An air-operated disc brake has a piston in each of its two jaws. This part closes one piston bore and brings in the air.

The caliper's body is 100 x 75 mm in plan. The 63 mm bore lies on its centreline, 38 mm from the jaws' tips, and opens to 64.7 mm at the mouth. Around it are four M5 threads on a 60 mm square. Two mounting sleeves with 18 mm collars pass through at 87.5 mm from the tips, 26 mm to each side.

Air comes at 6 bar through a small M5 fitting. It may have to enter from either long side, depending on where the brake sits. Outside the body 12 mm of height is free, and the outer face must be flat because one jaw lies on its mount. Workshop air may carry some oil. 720 a year.

Six bar inside the seal pushes the lid off with about 2.2 kN, or 0.55 kN a screw, and bends a 10 mm plate with some 13 MPa. The air port sets the thickness. Its M5 thread enters the edge 4.5 mm from the outer face and passes under the O-ring groove, where 1.5 mm of metal is left.

The groove is 1.5 mm deep and starts at 65 mm diameter, just outside the bore's mouth. From each long side a port leads to a 3 mm hole into the bore. One is used and the other plugged, so a single lid fits every jaw.

Countersunk M5 screws leave the outside flat. Two 19 mm holes pass the sleeves' collars.

The lid is sawn from 6061 flat bar, grooved, drilled and tapped, then anodised against moist air.

The model, in CadQuery:

```python
"""Caliper lid."""

import cadquery as cq

CALIPER_L = 100
CALIPER_W = 75
LID_T = 10
LID_SCREWS = 60
PISTON_X = 38
GUIDE_X = 87.5
GUIDE_Y = 26
COLLAR_D = 18
LID_RING = (65, 2)
LID_PORT_Z = 4.5
LID_FEED_Y = 20
SIDES = (-1, 1)
PITCH = {5: 0.8}
CLEARANCE = {5: 5.5}

LID_GROOVE = (LID_RING[0], LID_RING[0] + 2.8 * LID_RING[1], 0.75 * LID_RING[1])  # inside, outside, depth

lid = (
    cq.Workplane("XY")
    .box(CALIPER_L, CALIPER_W, LID_T, centered=(False, True, False))
    .faces(">Z")
    .workplane(origin=(PISTON_X, 0, LID_T))
    .circle(LID_GROOVE[1] / 2)
    .circle(LID_GROOVE[0] / 2)
    .cutBlind(-LID_GROOVE[2])
)

# countersunk screws
lid = (
    lid.faces("<Z")
    .workplane(origin=(PISTON_X, 0, 0))
    .rect(LID_SCREWS, LID_SCREWS, forConstruction=True)
    .vertices()
    .cskHole(CLEARANCE[5], 2.24 * 5, 90)
)

# guides
lid = (
    lid.faces(">Z")
    .workplane(origin=(0, 0, LID_T))
    .pushPoints([(GUIDE_X, side * GUIDE_Y) for side in SIDES])
    .hole(COLLAR_D + 1)
)

# feeds
lid = (
    lid.faces(">Z")
    .workplane(origin=(PISTON_X, 0, LID_T))
    .pushPoints([(0, side * LID_FEED_Y) for side in SIDES])
    .hole(3, LID_T - LID_PORT_Z)
)

# a port on each side; one is plugged
for face in ("<Y", ">Y"):
    lid = (
        lid.faces(face)
        .workplane(origin=(PISTON_X, 0, LID_PORT_Z))
        .cboreHole(5 - PITCH[5], 5, 8, depth=CALIPER_W / 2 - LID_FEED_Y + 2)
    )

result = lid
```
